Outer skin for the lid of a delivery robot's load space, 50 a year. Datum: centre plane, rear face, and eave line, where the side panels end.
- Cabin: 226 mm to each side at the eave, 180 at the roof, which is 68 up. The tail rounds down with a 76 mm radius.
- A 2 mm white panel is bonded on top, flush with the roof.
- The fixed brow ends 557 mm forward of the rear face at the roof's edge; on the bevels that line slants back to 522 at the eave. Leave 3 mm there and along the eave.
- The lid's lining is bonded beneath, its crown 63.5 mm up.
- The lid swings 100 degrees about a hinge in the left eave. Its 4.5 mm knuckles reach 4 mm up and run from 98 to 518 mm forward; the side panel starts 70 forward. No finger may fit between knuckle and lid.

A hand may lean on it with 200 N. Sun, rain, frost.

This is a large, shallow hood in small numbers, open below and with sides that lean in: right for vacuum forming over a raised tool. ASA keeps its colour and toughness in the sun. The wall is 2.5 mm, and the shell lies on the lining's crown, so a leaning hand is carried by both skins.

The roof is formed 2 mm low, at 66 mm above the eave, to take the white panel flush. The shoulders between roof and bevels have a 4 mm radius, which the sheet can follow without thinning much.

All edges are routed after forming. The front edge follows the slanted seam at 3 mm, and the lower edge ends 3 mm above the eave. At the hinge it is cut back to 8 mm above the eave. That is 4 mm over the knuckles: enough to swing over the side panel, too little for a finger. This cut runs back to 76 mm from the rear face, past the hinge's end, because the corner there must clear the panel too.

CAD program (CadQuery, mm):

```python
"""Lid shell.

x runs to the left from the centre plane, y to the rear and z up. The rear face lies at y = 360, the eave line at z = 487.
"""

import math
import cadquery as cq

FACE_X, SIDE_X = 180, 226  # half widths of face and roof, and of the cabin
END_Y = 360  # face and rear panel
WAIST_Z, EAVE_Z, ROOF_Z = 240, 487, 555
SIDE_Y0, SIDE_Y1, SIDE_R = -285, 290, 22  # side panel
BROW_R, TAIL_R = 85, 76
BEVEL = math.atan2(SIDE_X - FACE_X, ROOF_Z - EAVE_Z)  # lean of the roof bevel from upright
PANEL = 3
TRIM = 2
POST_WALL = 4
LAP = 14
LID_WALL = 2.5
LID_Y, LID_FOOT_Y, LID_GAP = -197, -162, 3  # the seam on the roof, where it meets the eave, and its width
HINGE_RELIEF = (284, 495)


def block(x0, x1, y0, y1, z0, z1):
    """A box between its faces."""
    return cq.Workplane(origin=(x0, y0, z0)).box(x1 - x0, y1 - y0, z1 - z0, centered=False)


def arched(x, y0, y1, top, front_r, rear_r, foot=WAIST_Z - 10):
    """An outline across x with two round top corners."""
    return (
        cq.Workplane("YZ", origin=(x, 0, 0))
        .moveTo(y0, foot)
        .lineTo(y1, foot)
        .lineTo(y1, top - rear_r)
        .tangentArcPoint((y1 - rear_r, top), relative=False)
        .lineTo(y0 + front_r, top)
        .tangentArcPoint((y0, top - front_r), relative=False)
        .close()
        .val()
    )


def roof_line(x, inset):
    return arched(x, inset - END_Y, END_Y - inset, ROOF_Z - inset, BROW_R - inset, TAIL_R - inset)


def side_line(x, inset):
    return arched(x, SIDE_Y0 + inset, SIDE_Y1 - inset, EAVE_Z - inset, SIDE_R - inset, SIDE_R - inset)


def cabin(bevel=0, roof=0, side=0):
    """The cabin as a solid, with its bevels, its roof and ends, and its sides set in by so much."""
    shift = bevel / math.cos(BEVEL)
    roof_x, side_x = FACE_X - shift + roof * math.tan(BEVEL), SIDE_X - side
    side_in = (shift - side) / math.tan(BEVEL)
    outlines = [side_line(-side_x, side_in), roof_line(-roof_x, roof), roof_line(roof_x, roof), side_line(side_x, side_in)]
    return cq.Workplane(obj=cq.Solid.makeLoft(outlines, True)).clean()


def lid_plan(gap):
    """All that lies behind the lid's front seam, at eave height."""
    run = (LID_FOOT_Y - LID_Y) / (SIDE_X - FACE_X)
    inward = gap * math.tan(math.atan(run) / 2)
    half = [(FACE_X - inward, LID_Y + gap), (SIDE_X + LAP, LID_FOOT_Y + gap + run * (LAP + inward)), (SIDE_X + LAP, END_Y + LAP)]
    return (
        cq.Workplane("XY", origin=(0, 0, EAVE_Z + gap))
        .polyline(half + [(-x, y) for x, y in reversed(half)])
        .close()
    )


def lid_form(inset):
    """The cabin under the white roof panel, with soft shoulders."""
    return (
        cabin(inset, TRIM + inset, inset)
        .edges()
        .filter(lambda e: abs(abs(e.Center().x) - FACE_X) < PANEL and e.Center().z > WAIST_Z)
        .fillet(POST_WALL - inset)
    )


shell = (
    lid_form(0)
    .cut(lid_form(LID_WALL))
    .intersect(lid_plan(LID_GAP).extrude(ROOF_Z))
    .cut(block(FACE_X, 2 * SIDE_X, -END_Y, HINGE_RELIEF[0], EAVE_Z, HINGE_RELIEF[1]))
)

result = shell
```
